This seal closes the battery opening in the side of a robot's hull against rain, dust and hosing. The opening is 264 by 76 mm with 7 mm corner radii, and round it the frame has a rebate 3.3 mm wide and 1 mm deep. A cover of 1.5 mm aluminium sheet is screwed down until it meets the frame. Its M3 screws lie 45 mm above and below the opening's middle, 20 mm apart along the bottom but 70 mm apart along the top, and there are none beside the short ends. The cover comes off only for repairs. Twenty seals are needed a year, two to a robot.

With screws 70 mm apart and a cover of only 1.5 mm, a firm rubber would bow the sheet and leak between the screws. I choose closed-cell EPDM foam, which follows the cover with little force and takes up no water.

It is 1.5 mm thick in a rebate of 1 mm, so it is squeezed by a third when metal meets metal. The rebate sets that squeeze, not the hand on the screwdriver. The ring is 3 mm wide, which leaves 0.3 mm of the rebate free for the foam to spread. Its inner edge follows the opening, and its outside measures 270 by 82 mm with 10 mm corners.

It is cut from sheet in one piece, so there is no joint to leak, and glued to the frame so that it stays put when the cover is off.

CAD program (FreeCAD, mm):

```python
"""Side gasket."""

import FreeCAD as App
import Part
from FreeCAD import Vector

GASKET_T = 1.5
GASKET_W = 3
HULL_FRONT = -195
HULL_REAR = 81
HULL_L = HULL_REAR - HULL_FRONT
WALL_T = 12
BAY_H = 76
BAY_DEPTH = 6
BAY_R = 7
BAY_L = HULL_L - 2 * (WALL_T - BAY_DEPTH)


def bay_opening(wider=0):
    length = BAY_L + 2 * wider
    height = BAY_H + 2 * wider
    box = Part.makeBox(length, height, GASKET_T, Vector(-length / 2, -height / 2, 0))
    corners = [e for e in box.Edges if abs(e.Length - GASKET_T) < 1e-6]
    return box.makeFillet(BAY_R + wider, corners)


gasket = bay_opening(GASKET_W).cut(bay_opening())

result = gasket
Part.show(result)
```
